- Cross rail of a wafer machine's frame, between two service doors above and an electrical bay below. It carries both doors' lower pivots.
- Datum: middle of its length, front face, underside.
- Posts: inner faces 920 apart. One M8 screw comes through each post at 22.5 back and 22.5 up, and reaches 18 into the rail.
- Pivot pins at ±438 across, 15 back. They go in from below: head 9, M6 over the 18 above it, then a journal that stands 10 above the rail.
- Each door weighs up to 15 kg, its centre 210 from its pivot; the upper pivot is 725 higher. The weight rests on the rail's top through a bush flange.
- On the back, 22.5 up: M5 at ±12, M4 at 70 and 370. On the underside, 22.5 back: M4 at −385 and −251.
- Height free between door and bay panel: 49.
- Clean room, wiped with alcohol. 40 a year.

The doors load the rail lightly: 147 N down, and 147 x 210/725 = 43 N sideways at each pin. What shapes it is the number of threads in a thin section.

I saw it from a closed 45 x 45 extrusion in 6063, 920 long, and anodise it. It has no open slots to hold dust. The post screws go straight into the central core.

A normal 8 mm upright web stands 22.5 back and would miss the pivots at 15. Here that web is widened forward to 19, from 7.5 to 26.5 back. It takes the M6 thread in the top 18 mm, and below that a 10 mm bore through which the pin's head passes up. The pins can therefore be fitted with the door already in its opening.

The level web, 8 thick, lies behind the back face's M5 and M4 holes, so these have a full depth of thread instead of a 3 mm wall. The holes underneath run up into the wide web.

CAD program (build123d, mm):

```python
"""Mid rail. Heights count from the cabinet's floor, so its underside lies at z = 800; x runs to the right, seen from the front."""

from functools import cache
from typing import NamedTuple
from build123d import *

X, Y, Z = Vector(1, 0, 0), Vector(0, 1, 0), Vector(0, 0, 1)
SIDES = (-1, 1)
CUT = Mode.SUBTRACT
PITCH = {2.5: 0.45, 3: 0.5, 4: 0.7, 5: 0.8, 6: 1, 8: 1.25, 12: 1.75, 16: 2}


class Screws(NamedTuple):
    """A pattern of like screws: grip is the thickness that they clamp, out the way their heads look, at the points under the heads."""

    kind: str
    d: float
    length: float
    grip: float
    out: Vector
    at: list

    def moved(self, *places):
        """The pattern repeated at places that are turned alike."""
        return self._replace(out=way_in(places[0], self.out), at=[point_in(place, p) for place in places for p in self.at])

    def deep(self):
        """The pattern that a unit is tapped for if it goes on thinner walls too."""
        return self._replace(length=self.length + 2)


def core_d(d):
    return round(d - PITCH[d], 1)


def point_in(frame, point):
    return (frame * Pos(Vector(point))).position


def way_in(frame, way):
    return point_in(frame, way) - frame.position


def grid(xs, ys, zs):
    """Every point with one of xs, one of ys and one of zs; a single number stands for itself."""
    xs, ys, zs = (v if isinstance(v, (tuple, list)) else [v] for v in (xs, ys, zs))
    return [(x, y, z) for x in xs for y in ys for z in zs]


def about(half, middle=0):
    return middle - half, middle + half


def row(first, step, count):
    return [first + step * k for k in range(count)]


def mid(span):
    return (span[0] + span[1]) / 2


WIDTH = 1100
CELL = 45
PROFILE_WALL = 3
PROFILE_WEB = 8
PROFILE_R = 2
VOID_R = 1
CORE_D = 6.8
SIDE_X = WIDTH / 2
INNER_X = SIDE_X - 2 * CELL
NEAR_Y = CELL / 2
FRAME_Z = (60, 1660)
MID_RAIL_Z = (800, 845)
TOP_BEAM_Z = (FRAME_Z[1] - 2 * CELL, FRAME_Z[1])
JOINT_FLOOR = 7


def cores(span):
    return row(span[0] + CELL / 2, CELL, round((span[1] - span[0]) / CELL))


def cross_screws(side, y, *spans):
    """Through a post into the ends of the beams that cross the cabinet."""
    return Screws("Cap", 8, 25, JOINT_FLOOR, X * side, grid(side * (INNER_X + JOINT_FLOOR), y, [z for span in spans for z in cores(span)]))


def end_screws(y, zs):
    return [cross_screws(side, y, zs) for side in SIDES]


PANEL_T = 2
PIVOT_X, PIVOT_Y, PIVOT_THREAD, PIVOT_GRIP, PIVOT_HEAD_D, PIVOT_RIB = 438, 15, 6, 18, 9, 15
PIVOT_FACES = ((MID_RAIL_Z[1], Z), (TOP_BEAM_Z[0], -Z))  # where each pin leaves the frame, and its way
JAMB_SCREWS = Screws("Button", 4, 10, PANEL_T, Y, grid((70, 370), CELL + PANEL_T, (mid(MID_RAIL_Z), cores(TOP_BEAM_Z)[0])))
MULLION_SCREWS = Screws("Button", 5, 10, 3, Y, grid(about(12), CELL + 3, (mid(MID_RAIL_Z), cores(TOP_BEAM_Z)[0])))
CONNECTOR_PLATE_SCREWS = Screws("Button", 4, 10, PANEL_T, -Z, grid((-385, -251), NEAR_Y, MID_RAIL_Z[0] - PANEL_T))


def rods(d, starts, way, length, mode=Mode.ADD):
    with Locations(*[Plane(Vector(p), z_dir=way) for p in starts]):
        Cylinder(d / 2, length, align=(Align.CENTER, Align.CENTER, Align.MIN), mode=mode)


def holes(d, starts, way, depth):
    rods(d, starts, way, depth, CUT)


def tap(*patterns):
    """Tapped holes: the thread runs 1.5 pitches past the screw's tip, the core hole 2 pitches further."""
    for s in patterns:
        mouths, depth = [Vector(p) - s.out * s.grip for p in s.at], s.length - s.grip + 1.5 * PITCH[s.d]
        holes(s.d, mouths, -s.out, depth)
        holes(core_d(s.d), mouths, -s.out, depth + 2 * PITCH[s.d])


@cache
def profile_section(across, up, cell=CELL, wall=PROFILE_WALL, web=PROFILE_WEB, core=CORE_D, rib=0, land=None):
    """A closed extrusion of across x up cells: a cored hub in each, and webs on the grid lines, which take the screws; rib widens the upright web to one side, land the foot of each web."""
    w, h = across * cell, up * cell
    with BuildSketch() as voids:
        Rectangle(w - 2 * wall, h - 2 * wall)
        with GridLocations(cell, cell, across, up):
            Rectangle(cell, web, mode=CUT)
            Rectangle(web, cell, mode=CUT)
            RegularPolygon(web / 2 + core + 1, 4, mode=CUT)
        if rib:
            Rectangle(rib, h, align=(Align.MAX, Align.CENTER), mode=CUT)
        if land:
            with GridLocations(cell, h - land[1], across, 2):
                Rectangle(*land, mode=CUT)
            with GridLocations(w - land[1], cell, 2, up):
                Rectangle(*land[::-1], mode=CUT)
        fillet(voids.vertices(), VOID_R)
    with BuildSketch() as section:
        RectangleRounded(w, h, PROFILE_R)
        add(voids.sketch, mode=CUT)
        with GridLocations(cell, cell, across, up):
            Circle(core / 2, mode=CUT)
    return section.sketch


def cross_beam(y, zs, **section):
    extrude(Plane((-INNER_X, y, mid(zs)), Y, X) * profile_section(1, len(cores(zs)), **section), 2 * INNER_X)
    tap(*end_screws(y, zs))


def door_beam(zs, face, way):
    """Its profile's upright web is wide enough to be tapped for the doors' pivots, whose heads are sunk."""
    cross_beam(NEAR_Y, zs, rib=PIVOT_RIB)
    holes(PIVOT_THREAD, grid(about(PIVOT_X), PIVOT_Y, face), -way, PIVOT_GRIP)
    holes(PIVOT_HEAD_D + 1, grid(about(PIVOT_X), PIVOT_Y, face - way.Z * PIVOT_GRIP), -way, 2 * CELL)
    tap(MULLION_SCREWS, JAMB_SCREWS)


with BuildPart() as p:
    door_beam(MID_RAIL_Z, *PIVOT_FACES[0])
    tap(CONNECTOR_PLATE_SCREWS)

result = p.part
```
